The lower left mount of an ATV guard joins a frame tube to the upright front plate of the chassis.

- Datum: centre of an M10 hole in the plate's front face.
- The tube is 32 mm with a 2 mm wall. Its axis passes 39 mm outward, 102 mm ahead and 9 mm above the datum. Going down, it leans 33 mm out and 38 mm back per 100 mm.
- An M10 flange bolt on a 30 x 2.5 washer clamps the part to the plate.
- The hole may be 2 mm off sideways and 4 mm off in height; welding distorts the frame a little more.
- The bolt carries up to 1,600 N fore and aft. Because the tube stands outside the bolt, this bends the part by an estimated 60 N·m.
- Mud, salt, washing.
- 1,500 a year for this side.

Bending governs. A strap of 34 x 6 has a modulus of 204 mm³, so 60 N·m gives 294 MPa. That rules out S235 and suits S355. At 5 mm thick it would be over 420 MPa, too much for S355 as well.

The strap runs back from the outer side of the tube and folds 81° inward into a foot that lies flat on the plate. The inside radius is 14 mm, more than twice the thickness. Each edge of the fold has a notch only 2 mm deep, and the 30 mm left would still hold the full moment at 333 MPa.

The foot is 36 mm high, with a slot of 24 x 16 that gives the bolt 7 mm up and down and 3 mm to either side. The webs round it are only 5 to 6 mm, the price of that adjustment.

The front end is coped with a 32 mm saw. The strap lies 8 to 14 mm off the tube's axis, within its 16 mm radius, so the whole end sits on the tube.

The part in FreeCAD (millimetres):

```python
"""Left lower bracket.

The strut is the frame tube that carries it; the lower hoop is the tube on which the strut ends.
The origin is in the middle of the strap's outer face, where the fold starts.
The brief's datum, the centre of the hole in the plate's front face, lies at (5.9, 23.0, 37.3).
x points up but leans 22 degrees inward, y runs back along the strap, z goes inward through its thickness.
"""

import math
import FreeCAD as App
import Part
from FreeCAD import Vector

HOOP_D = 32  # hoops and struts
SAW_RUN = 45  # of the hole saw, to either side of a saddle
KNEE = (84, 16, -93)  # strut
CHIN = (184, 72, -241)  # lower hoop
STRUT_FOOT_AT = 133  # lower hoop, from its middle
CORNER_R = 6
STRAP_T, STRAP_R = 6, 14  # sheet, and inside radius of the fold
STRAP_REACH = 84  # from the strut's axis to the fold
STRAP_W = 34
STRAP_SET = 8  # its inner face, outward from the strut's axis: the whole end sits on the tube
STRAP_TOE = 16  # turned inward about the strut
FOOT_L, FOOT_W = 28, 36  # the length is that of its upper edge
FOOT_SLOT = (24, 16)  # for an M10 flange bolt on an ISO 7093 washer, 30 x 2.5
FOOT_SLOT_AT = 13  # from the end
NOTCH, NOTCH_R = 2, 4  # depth and radius of the notch in each edge of the fold, shallow to keep its strength
NOTCH_AT = 50  # degrees round the fold from the strap
OUT, BACK, UP = Vector(0, 1, 0), Vector(0, 0, -1), Vector(-1, 0, 0)  # the vehicle's directions


def spot(corner):
    out, back, up = corner
    return OUT * out + BACK * back + UP * up


def strap_plane(strut):
    """The strap runs back from the outer side of the strut."""
    inward = strut.cross(strut.cross(OUT))
    inward.normalize()
    toe = math.radians(STRAP_TOE)
    inward = inward * math.cos(toe) - strut.cross(inward) * math.sin(toe)
    x_dir = BACK.cross(inward)
    x_dir.normalize()
    return x_dir, inward.cross(x_dir), inward


# the strut ends on the straight middle of the lower hoop
strut = spot((STRUT_FOOT_AT, CHIN[1], CHIN[2])) - spot(KNEE)
strut.normalize()
x_dir, y_dir, z_dir = strap_plane(strut)
fold_angle = round(math.degrees(z_dir.getAngle(BACK * -1)))
foot_angle = round(math.degrees(x_dir.getAngle(UP)))
half = STRAP_W / 2
hinge = STRAP_T + STRAP_R  # height of the fold's axis

# the fold starts on the x axis, the strap lies toward -y
strap = Part.makeBox(STRAP_W, STRAP_REACH, STRAP_T, Vector(-half, -STRAP_REACH, 0))
section = Part.makePolygon([
    Vector(-half, 0, 0),
    Vector(half, 0, 0),
    Vector(half, 0, STRAP_T),
    Vector(-half, 0, STRAP_T),
    Vector(-half, 0, 0),
])
bend = Part.Face(section).revolve(Vector(0, 0, hinge), Vector(1, 0, 0), fold_angle)

# The foot stands square to the vehicle, so its edges slant to the fold.
foot = Part.makeBox(FOOT_W, 2 * FOOT_L, STRAP_T, Vector(-FOOT_W, -FOOT_L, 0))
corners = [e for e in foot.Edges if abs(e.Vertexes[0].Z - e.Vertexes[-1].Z) > STRAP_T / 2]
foot = foot.makeFillet(CORNER_R, corners)

slot_r = FOOT_SLOT[1] / 2
slot_half = FOOT_SLOT[0] / 2
straight = slot_half - slot_r
slot = Part.Wire([
    Part.LineSegment(Vector(-straight, -slot_r, 0), Vector(straight, -slot_r, 0)).toShape(),
    Part.Arc(Vector(straight, -slot_r, 0), Vector(slot_half, 0, 0), Vector(straight, slot_r, 0)).toShape(),
    Part.LineSegment(Vector(straight, slot_r, 0), Vector(-straight, slot_r, 0)).toShape(),
    Part.Arc(Vector(-straight, slot_r, 0), Vector(-slot_half, 0, 0), Vector(-straight, -slot_r, 0)).toShape(),
])
slot = Part.Face(slot).extrude(Vector(0, 0, 3 * STRAP_T))
slot.translate(Vector(-FOOT_W / 2, FOOT_L - FOOT_SLOT_AT, -STRAP_T))
foot = foot.cut(slot)

foot.rotate(Vector(0, 0, 0), Vector(0, 0, 1), -foot_angle)
foot.translate(Vector(half, 0, 0))
foot = foot.common(Part.makeBox(2 * FOOT_W, 2 * FOOT_L, STRAP_T, Vector(-half, 0, 0)))
foot.rotate(Vector(0, 0, hinge), Vector(1, 0, 0), fold_angle)

result = strap.multiFuse([bend, foot]).removeSplitter()

# round in the flat; folding spreads them outside and closes them inside
notch_angle = math.radians(NOTCH_AT)
r_in, r_mid, r_out = STRAP_R - STRAP_T, STRAP_R + STRAP_T / 2, STRAP_R + 2 * STRAP_T
radial = Vector(0, math.sin(notch_angle), -math.cos(notch_angle))
across = Vector(1, 0, 0)
around = radial.cross(across)
for edge in (-1, 1):
    origin = Vector(edge * (half + NOTCH_R - NOTCH), 0, hinge)
    c_in = origin + radial * r_in
    c_out = origin + radial * r_out
    # the major axis comes first: across the strap inside, around the fold outside
    inner = Part.Ellipse(c_in + across * NOTCH_R, c_in + around * (NOTCH_R * r_in / r_mid), c_in)
    outer = Part.Ellipse(c_out + around * (NOTCH_R * r_out / r_mid), c_out - across * NOTCH_R, c_out)
    notch = Part.makeLoft([Part.Wire(inner.toShape()), Part.Wire(outer.toShape())], True)
    result = result.cut(notch)

# the saddle where the strap meets the strut
along = Vector(strut.dot(x_dir), strut.dot(y_dir), 0)
along.normalize()
saddle = Part.makeCylinder(
    HOOP_D / 2,
    2 * SAW_RUN,
    Vector(0, -STRAP_REACH, STRAP_SET + STRAP_T) - along * SAW_RUN,
    along,
)
result = result.cut(saddle)

Part.show(result)
```
